Job: pass a levelling motion round the elbow of a palletizing robot. The part turns freely on the elbow shaft. One rod holds its attitude from behind, and another carries that attitude on to the wrist.

Origin on the elbow axis, X forward, Y up, in side view:
- Elbow: 60 shaft, two taper roller bearings 95 outside and 23 wide, with 6 between them, and a 95 x 10 lip seal at each side. All this sits in a slot 112 wide in the forearm.
- Wrist rod: pin at (195, 368). The rod swings from 30 degrees above level to straight down. Load 6 kN.
- Rear rod: pin at (-440, 165). The rod runs down from it, and swings from 52 degrees forward of straight down to 84 behind. Load 8 kN.

Both rod eyes are 40 wide with a radius of 42, and their pins are 38 where they are held. Behind its eye each rod has a neck 52 across, which ends 62 from the pin's axis, and then a 32 tube. Each pin has a head of 52, which seats on the -Z side, 42 from the middle plane. The arm has to lift this part, so mass counts. Dusty hall; 60 a year.

Three pivots in one plane, far apart and lightly loaded, suit a light casting: A356 in temper T6, sand-cast with cores for the bore and both clevises. Cut from solid plate, most of the metal would become chips.

A web 24 thick joins hub and pins. The post up to the wrist rod's pin is a channel, open on one side, because bending is carried in its outer walls.

The hub is 76 wide: on each side 3 to the bearing, 23 of bearing, 2 free and 10 of seal. That leaves 18 to each side of the forearm's slot. The two 95 seats run on outward to take the seals, so one bore serves both.

Each clevis has a gap of 52, which leaves 6 beside the eye, and ears at least 15 thick. The rear pin then presses with 8000 / (2 x 15 x 38) = 7 MPa, easy for aluminium. Both ears are reamed in one pass, to keep the rods parallel.

The part in CadQuery (millimetres):

```python
"""Crank."""

import math
import cadquery as cq

TOP_PIN = (195, 368)  # the wrist rod's, from the elbow axis
REAR_PIN = (-440, 165)  # the rear rod's, from the elbow axis
DRAFT = 1.2
STOCK = 4  # on cast faces that are machined
PRESS = 0.05
CRANK_HUB_R, CRANK_FACE, CRANK_SHOULDER = 68, 38, 3
EYE_R = 42
CLEVIS_IN = 26
CLEVIS_OUT = 41
CLEVIS_FACE = 42
PIN_STEP = 38


class Eye(tuple):
    """A circle (x, y, r) that an outline runs round."""


def polar(r, angle):
    return cq.Vector(r * math.cos(math.radians(angle)), r * math.sin(math.radians(angle)))


def contour(nodes, plane="XY"):
    """A closed outline from an anticlockwise list of corners (x, y, radius) and Eyes."""
    count, runs, middles = len(nodes), [], []
    centres = [cq.Vector(n[0], n[1]) for n in nodes]
    radii = [n[2] if isinstance(n, Eye) else 0 for n in nodes]
    for i in range(count):
        j = (i + 1) % count
        step = centres[j] - centres[i]
        out = math.degrees(math.atan2(step.y, step.x) + math.asin((radii[i] - radii[j]) / step.Length)) - 90
        runs.append([centres[i] + polar(radii[i], out), centres[j] + polar(radii[j], out), out])
    for i, node in enumerate(nodes):
        before, after = runs[i - 1], runs[i]
        turn = (after[2] - before[2]) % 360
        middle = None
        if radii[i]:
            middle = centres[i] + polar(radii[i], before[2] + turn / 2)
        elif len(node) > 2:
            turn -= 360 * (turn > 180)
            r, back = math.copysign(node[2], turn), node[2] * math.tan(math.radians(abs(turn) / 2))
            before[1], after[0] = centres[i] - polar(back, before[2] + 90), centres[i] + polar(back, after[2] + 90)
            middle = before[1] - polar(r, before[2]) + polar(r, before[2] + turn / 2)
        middles.append(middle)
    outline = cq.Workplane(plane).moveTo(runs[-1][1].x, runs[-1][1].y)
    for (a, b, _), middle in zip(runs, middles):
        if middle is not None:
            outline = outline.threePointArc(middle, a)
        if (a - b).Length > 1e-6:
            outline = outline.lineTo(b.x, b.y)
    return outline.close()


def slab(outline, height, edge):
    """A cast wall: drafted upward, its far edge rounded."""
    return outline.extrude(height, taper=DRAFT).faces(">Z").edges().fillet(edge)


def prism(outline, half):
    """A straight extrusion to both sides of the middle plane."""
    return outline.extrude(2 * half).translate((0, 0, -half))


ELBOW_BEARING_D = 95
ELBOW_SHOULDER = ELBOW_BEARING_D - 11
CRANK_VENTS = [(-200, 160), (30, 190)]
REAR_CLEVIS = cq.Plane(origin=(*REAR_PIN, 0), xDir=polar(1, -8), normal=(0, 0, 1))
PINS = [(y, x) for x, y in (TOP_PIN, REAR_PIN)]  # on the YX plane, which looks down


def crank_casting():
    bosses = (
        cq.Workplane("YX", origin=(0, 0, -CLEVIS_OUT))
        .pushPoints(PINS)
        .circle(30)
        .extrude(CLEVIS_FACE + STOCK - CLEVIS_OUT, taper=DRAFT)
    )
    return (
        slab(contour([Eye((0, 0, 56)), (170, 300, 10), (125, 318, 30), (0, 236, 200), Eye((*REAR_PIN, 34)), (-110, 73, 100)]), 12, 5)
        .union(slab(contour([Eye((0, 0, 60)), Eye((*TOP_PIN, EYE_R - 4))]), 32, 8))
        .union(slab(contour([(88, 214, 14), (150, 164, 14), Eye((*TOP_PIN, EYE_R))]), CLEVIS_OUT, 6))
        .union(slab(contour([Eye((0, 0, EYE_R)), (150, -38, 14), (150, 50, 14)], REAR_CLEVIS), CLEVIS_OUT, 6))
        .union(cq.Workplane("XY").circle(CRANK_HUB_R).extrude(CRANK_FACE + STOCK, taper=DRAFT))
        .mirror("XY", union=True)
        .union(bosses)
    )


def crank_room():
    tx, ty = TOP_PIN
    # the post is a channel
    channel = (
        cq.Workplane("XY")
        .box(380 - 88, 24 + 70, 2 * 19)
        .edges("|Z").fillet(20)
        .faces("|Z").edges().fillet(5)
        .translate(((88 + 380) / 2, (24 - 70) / 2, 0))
        .rotate((0, 0, 0), (0, 0, 1), math.degrees(math.atan2(ty, tx)))
    )
    return (
        cq.Workplane("XY")
        .cylinder(2 * (CRANK_FACE + 14), ELBOW_SHOULDER / 2)
        .union(prism(contour([(tx - 22, 175), (tx + 55, 175), (tx + 55, ty + 55), (tx - 55, ty + 55), (tx - 50, ty - 25, 30), (tx - 32, ty - 70, 60)]), CLEVIS_IN))
        .union(channel)
        .union(prism(contour([(-55, -55), (148, -55), (122, -25, 30), (122, 90), (-55, 90)], REAR_CLEVIS), CLEVIS_IN))
    )


def bearing_seat(d):
    """The upper seat of a pair of taper roller bearings, set back to back, with the hub's face."""
    r, face_r, top = (d - PRESS) / 2, CRANK_HUB_R + 5, CRANK_FACE + STOCK + 1
    return (
        cq.Workplane("XZ")
        .polyline([
            (0, CRANK_SHOULDER), (r, CRANK_SHOULDER), (r, CRANK_FACE - 1), (r + 1, CRANK_FACE),
            (face_r, CRANK_FACE), (face_r, top), (0, top),
        ])
        .close()
        .revolve(360, (0, 0, 0), (0, 1, 0))
    )


casting = crank_casting()
room = crank_room()
seat = bearing_seat(ELBOW_BEARING_D)
clevis_faces = cq.Workplane("YX", origin=(0, 0, -CLEVIS_FACE)).pushPoints(PINS).circle(76 / 2).extrude(STOCK + 1)

result = (
    casting
    .cut(room)
    .cut(seat)
    .cut(seat.mirror("XY"))
    .cut(clevis_faces)
    # holes for the screws that hold the casting on the machine
    .copyWorkplane(cq.Workplane("XY", origin=(0, 0, 12)))
    .pushPoints(CRANK_VENTS)
    .hole(10)
    # the link pins' bores through both ears
    .copyWorkplane(cq.Workplane("YX", origin=(0, 0, -CLEVIS_FACE)))
    .pushPoints(PINS)
    .cskHole(PIN_STEP, PIN_STEP + 2, 90)
)
```
